On a trolley's swivel, an M30 lifting eye screws into a nut that is much narrower than the eye's collar. This part fills the space between them and turns with both. Heights are measured from the collar's face toward the trolley.
- The eye's collar is 65 mm across and must be seated over its whole face.
- The nut's barrel is 41.9 mm in diameter and ends 6 mm from the collar.
- An M6 set screw goes into the barrel 13 mm from the collar, and is fitted last.
- The frames begin at 17 mm, with a 64 mm round opening.
- A fixed plate lies at 28 mm. The swivel needs 0.2 to 1.5 mm of end play there.
- The eye's pull passes through its thread; this part takes only the clamping when the eye is tightened.
- Quantity: 300 a year.

Only the clamping force passes through here, so plain S355 bar is enough, and a round part with one cross hole is a turning job.

The shape is a cap over the barrel. Its end is 6 mm thick, bored 31 mm for the eye's shank, and clamped between collar and barrel. The end flares to the collar's full 65 mm with a 2 mm rim. The flare is over 6 mm from the collar, well before the frames begin.

Below it the body is 50.8 mm in diameter, which leaves 6.6 mm all round in the frames' opening. Bored 42 mm, it slips over the barrel with a 4.4 mm wall. The total height of 27.2 mm stops 0.8 mm short of the plate, and that gap is the swivel's end play.

A single 7 mm hole, 13 mm from the seat, lets the set screw through to the barrel after the eye is tight.

The model, in FreeCAD:

```python
"""Boss. A cap over the swivel nut's barrel; the seat for the eye's whole collar lies on z = 0."""

import FreeCAD as App
import Part
from FreeCAD import Vector

EDGE = 0.5  # small chamfers and radii
LEVEL_T = 11
EYE_RISE = 17  # the eye's collar above the frames
SWIVEL_BORE = 42
END_PLAY = 0.8
BOSS_D, SEAT_RIM = 50.8, 2  # the boss flares to a seat as wide as the eye's collar
SEAT_T, SEAT_HOLE = 6, 31
KEY_HOLE = 7
KEY_UP = 4
BOSS_H = LEVEL_T + EYE_RISE - END_PLAY
BOSS_KEY_Z = KEY_UP - EYE_RISE
COLLAR_D = 65

section = Part.makePolygon([Vector(x, 0, z) for x, z in (
    (SWIVEL_BORE / 2, -BOSS_H + EDGE),
    (SWIVEL_BORE / 2 + EDGE, -BOSS_H),
    (BOSS_D / 2 - EDGE, -BOSS_H),
    (BOSS_D / 2, -BOSS_H + EDGE),
    (BOSS_D / 2, -SEAT_T),
    (COLLAR_D / 2, -SEAT_RIM),
    (COLLAR_D / 2, 0),
    (SEAT_HOLE / 2, 0),
    (SEAT_HOLE / 2, -SEAT_T),
    (SWIVEL_BORE / 2, -SEAT_T),
    (SWIVEL_BORE / 2, -BOSS_H + EDGE),
)])
boss = Part.Face(section).revolve(Vector(0, 0, 0), Vector(0, 0, 1), 360)
key_hole = Part.makeCylinder(KEY_HOLE / 2, BOSS_D, Vector(0, 0, BOSS_KEY_Z), Vector(1, 0, 0))
boss = boss.cut(key_hole)

result = boss
Part.show(result)
```
